Inside a hollow shaft in a robot's wrist, a thinner one carries a small mitre gear at its front and is driven from behind by a 19 mm tube with a 6 mm key. From the mitre gears' common apex: the gear has a 15 mm bore and a 5 mm key and ends, with its shim, at 34 mm; a thrust bearing of 17 mm bore follows to 39.75, then needle rollers for a 17 mm raceway to 51.75, and a ball bearing 17 x 30 x 7 from 170 to 177. The driving tube ends at 186 mm. The hollow shaft has a 21.5 mm bore between the bearings and 32 mm behind them. Torque is 13 N m, 31 at peak, at 2,560 rpm in grease. Yearly quantity: 3,000.

The needles run straight on the shaft, so its surface must be as hard as a bearing ring. That decides 16MnCr5, turned, case-hardened and ground.

From the front, the diameters grow, so that each piece passes over the seats ahead of its own: 15 mm for the gear, 17 for thrust bearing, needles and ball bearing, then a 20 mm shoulder that stops the ball bearing. The raceway is ground 0.004 mm under size, the ball bearing's seat 0.01 over. At peak the 15 mm end has 47 MPa of shear, before the keyway's notch effect.

Behind the shoulder the shaft widens to a 30 mm head, 1 mm clear of the hollow shaft all round. A 19 mm socket, 48 mm deep, takes 46 mm of the driving tube, and its inside keyway leaves 2.7 mm of wall, 2.3 at its corners. The tube can slide in it, so the wrist and the forearm's drive can be built apart and joined later.

In a plain socket the inside keyway couldn't be slotted: it would end against solid steel at 186 mm, and the tool would have no room to run out. So the socket has a turned groove from 186 to 190 mm, where the tube's key begins. Its diameter of 25.5 mm just clears the keyway's corners, which reach 25.3, and leaves 2.25 mm of wall. The tube still has 42 mm of bore round it.

The model, in FreeCAD:

```python
"""J6 pinion shaft."""

import FreeCAD as App
import Part
from FreeCAD import Vector

JOURNAL_FIT = 0.01  # k5 journals
RACEWAY_FIT = 0.004  # h5 raceway of needles

SHAFT_D = 19
SHAFT_KEY = (6, 40)
HUB_KEYWAY = 2.8
SMALL_MITRE_SEAT = 34
SMALL_MITRE_KEY = (5, 14, 15, 25)  # width, length, shaft diameter, middle in z
NEEDLE_BEARING = (17, 23, 12)
START, END = 16, 232
OUTSIDE = [(15, SMALL_MITRE_SEAT), (NEEDLE_BEARING[0] - RACEWAY_FIT, 170), (17 + JOURNAL_FIT, 177), (20, 179), (30, END)]
SOCKET_DEPTH = 48
J6_RUNOUT = (25.5, 186, 190)  # diameter and ends of the groove in which the socket's keyway tool runs out


def spin(corners):
    """Revolves corners (radius, level) about z."""
    points = [Vector(r, 0, z) for r, z in corners]
    face = Part.Face(Part.makePolygon(points + points[:1]))
    return face.revolve(Vector(0, 0, 0), Vector(0, 0, 1), 360)


def turned(start, outside, edge):
    """A turned body: from start along z, steps of (diameter, end) outside; its edges are chamfered."""
    points, z = [(0, start)], start
    for k, (d, end) in enumerate(outside):
        r = d / 2
        first = k == 0 or d - outside[k - 1][0] > 0.1
        last = k == len(outside) - 1 or d - outside[k + 1][0] > 0.1
        points += [(r - edge, z), (r, z + edge)] if first else [(r, z)]
        points += [(r, end - edge), (r - edge, end)] if last else [(r, end)]
        z = end
    return spin(points + [(0, z)])


def key_slot(width, length, d, z):
    """A shaft's keyway on +x."""
    floor = d / 2 - 3
    r, h = width / 2, length / 2 - width / 2
    a, b = Vector(floor, -r, z - h), Vector(floor, r, z - h)
    c, e = Vector(floor, r, z + h), Vector(floor, -r, z + h)
    wire = Part.Wire([
        Part.Arc(a, Vector(floor, 0, z - length / 2), b).toShape(),
        Part.LineSegment(b, c).toShape(),
        Part.Arc(c, Vector(floor, 0, z + length / 2), e).toShape(),
        Part.LineSegment(e, a).toShape(),
    ])
    return Part.Face(wire).extrude(Vector(width, 0, 0))


def keyway(width, top, start, end):
    return Part.makeBox(top, width, end - start, Vector(0, -width / 2, start))


def pinion_shaft():
    """It carries a mitre gear in front, and takes the drive shaft in a keyed socket."""
    piece = turned(START, OUTSIDE, 0.3)

    r, floor = SHAFT_D / 2, END - SOCKET_DEPTH
    piece = piece.cut(spin([(0, floor - 0.36 * r), (r, floor), (r, END + 1), (0, END + 1)]))
    piece = piece.cut(key_slot(*SMALL_MITRE_KEY))

    d, start, end = J6_RUNOUT
    piece = piece.cut(Part.makeCylinder(d / 2, end - start, Vector(0, 0, start)))
    piece = piece.cut(keyway(SHAFT_KEY[0], r + HUB_KEYWAY, start, END + 1))
    return piece.removeSplitter()


result = pinion_shaft()
Part.show(result)
```
